One half of a hinged instrument box needs a top cover that also anchors the fixed side of its toggle latch. Taking the seam's middle as datum, two side walls 10 mm thick carry the cover, with M4 threads at ±73 mm along the seam, 31 and 71 mm back from it. The walls must meet those of the other half before the covers do. An end plate stands 88 mm back. The latch's keeper lies on top and has M4 threads through its 6 mm base at 39 mm back on the centre line, and at 60 mm back, 14.5 mm to each side. The latch pulls it toward the seam with 300 to 450 N in use and 1,000 N at its rating, 10.6 mm above the cover. The box works outdoors in dry weather, and 20 are built yearly.

A flat cover with seven holes is a laser job: 3 mm sheet of 5052-H32, 156 × 87.3 mm. It starts 0.3 mm behind the seam, so the side walls close first, and ends 0.4 mm short of the end plate. The top edge at the seam has a 1.2 mm bevel. The laser cuts the outline and the straight holes; the bevel and the countersinks are cut afterwards.

Since the keeper is tapped, its three screws come from inside, in countersinks that keep their heads flush. The four wall screws are sunk from outside. A countersink is 1.75 mm deep and leaves 1.25 mm of straight hole. At 1,000 N each keeper screw takes 333 N, which over 4 × 1.25 mm is 67 N/mm², within what the sheet bears.

The pull also tries to tilt the keeper. How far the sheet bows at the full rating is to be tested.

The model, in build123d:

```python
"""Keeper plate."""

from build123d import *

CLEAR = {3: 3.4, 4: 4.5, 5: 5.5, 6: 6.6}  # clearance holes
SINK_D = 8
LEAD = 0.5
BOX_X, HALF_Y = 156, 100
END_T, SIDE_T, SKIN_T = 12, 10, 3
SEAM_GAP, SEAM_BEVEL, END_GAP = 0.3, 1.2, 0.4  # of each face plate
INNER_Y = HALF_Y - END_T
SKIN_W = INNER_Y - SEAM_GAP - END_GAP
SCREW_X, SCREW_Y = (BOX_X - SIDE_T) / 2, (31, 71)
FACE_SCREWS = [(s * SCREW_X, y) for s in (-1, 1) for y in SCREW_Y]
KEEPER_SCREWS = [(0, -39), (-14.5, -60), (14.5, -60)]  # from inside
DOWNWARD = (Align.CENTER, Align.CENTER, Align.MAX)
DOWN = Rot(180, 0, 0)


def bore(d, depth, start=0):
    """A round hole along -z of each location."""
    with Locations((0, 0, -start)):
        Cylinder(d / 2, depth - start, align=DOWNWARD, mode=Mode.SUBTRACT)


def lead_in(d, size=LEAD):
    Cone(d / 2, d / 2 + size, size, align=DOWNWARD, mode=Mode.SUBTRACT)


def countersunk(depth):
    bore(CLEAR[4], depth)
    lead_in(CLEAR[4], (SINK_D - CLEAR[4]) / 2)


plain = ()
from_inside = [(-x, -y) for x, y in KEEPER_SCREWS]

with BuildPart() as plate:
    with Locations((0, SEAM_GAP)):
        Box(BOX_X, SKIN_W, SKIN_T, align=(Align.CENTER, Align.MIN, Align.MIN))
    chamfer(plate.edges().group_by(Axis.Z)[-1].sort_by(Axis.Y)[0], SEAM_BEVEL)
    with Locations(*[(x, y, SKIN_T) for x, y in FACE_SCREWS]):
        countersunk(SKIN_T)
    for place in plain:
        with Locations((*place, SKIN_T)):
            bore(CLEAR[4], SKIN_T)
    for place in from_inside:
        with Locations(Pos(*place) * DOWN):
            countersunk(SKIN_T)

result = plate.part
```
